- Pivot housing of a lifting arm, turning on a fixed 25 mm shaft.
- Bearings: two cylindrical roller bearings, 25 x 52 x 15 mm, greased, each with a Nilos ring over its outer face against dust.
- The arm's two side plates are 8 mm thick, with inner faces 50 mm apart, square to the shaft and central on the hub. They are welded to it, and their holes are cut to suit.
- Links sit on the same shaft, 78 mm to each side of the middle; sleeves fill what the hub leaves.
- Load: about 2.2 kN across the shaft, and a tilting moment of 160 N m when the operator pulls sideways with 60 N, up to 2.67 m from the shaft.
- A rubber stop, 40 mm across, meets the hub's outside when the arm folds.
- Dusty hall. 150 a year.

The tilting moment decides the length. At 84 mm the bearings' middles are 69 mm apart, so 160 N m puts 2.3 kN on each. Bearings kept within the plates' 66 mm would stand 51 mm apart and see 3.1 kN.

The welds lie right over the seats and would pull them out of round. The hub is therefore turned from S355 tube, welded to its two plates, and only then bored. To let one tool pass from end to end, the bore has no shoulder. Each bearing rests on a circlip instead, in a groove 55 mm across behind its seat.

70 mm outside leaves 9 mm of wall at the seats and 7.5 mm at the grooves. Each end stands 9 mm proud of its plate, which gives room for the outer fillet. The plain round outside also serves as the face for the rubber stop.

CAD program (FreeCAD, mm):

```python
"""Arm hub."""

import FreeCAD as App
import Part
from FreeCAD import Vector

HUB_D = 70
HUB_L = 84
B6205 = (25, 52, 15)
CLIP_52 = (55, 2.15, 2)
PRESS = 0.02
LEAD_IN = 0.5


def half_section(*corners):
    """The half section of a round piece through (diameter, z) corners; a third number chamfers that corner."""
    points = [Vector(c[0] / 2, 0, c[1]) for c in corners]
    path = []
    for k, (corner, here) in enumerate(zip(corners, points)):
        neighbours = (points[k - 1], points[(k + 1) % len(points)])
        path += [here + (other - here).normalize() * corner[2] for other in neighbours] if len(corner) > 2 else [here]
    return Part.Face(Part.makePolygon(path + [path[0]]))


def housing_section(outside, length, bearing, circlip):
    """A boss bored right through, with a circlip groove behind each of its two bearings."""
    seat, width, (groove, groove_w, _) = bearing[1] - PRESS, bearing[2], circlip
    end, back = length / 2, length / 2 - width
    half = [(seat, back - groove_w), (groove, back - groove_w), (groove, back), (seat, back), (seat, end, LEAD_IN), (outside, end, 0.5)]
    return half_section(*half, *[(c[0], -c[1], *c[2:]) for c in reversed(half)])


hub = housing_section(HUB_D, HUB_L, B6205, CLIP_52).revolve(Vector(0, 0, 0), Vector(0, 0, 1), 360)

result = hub
Part.show(result)
```
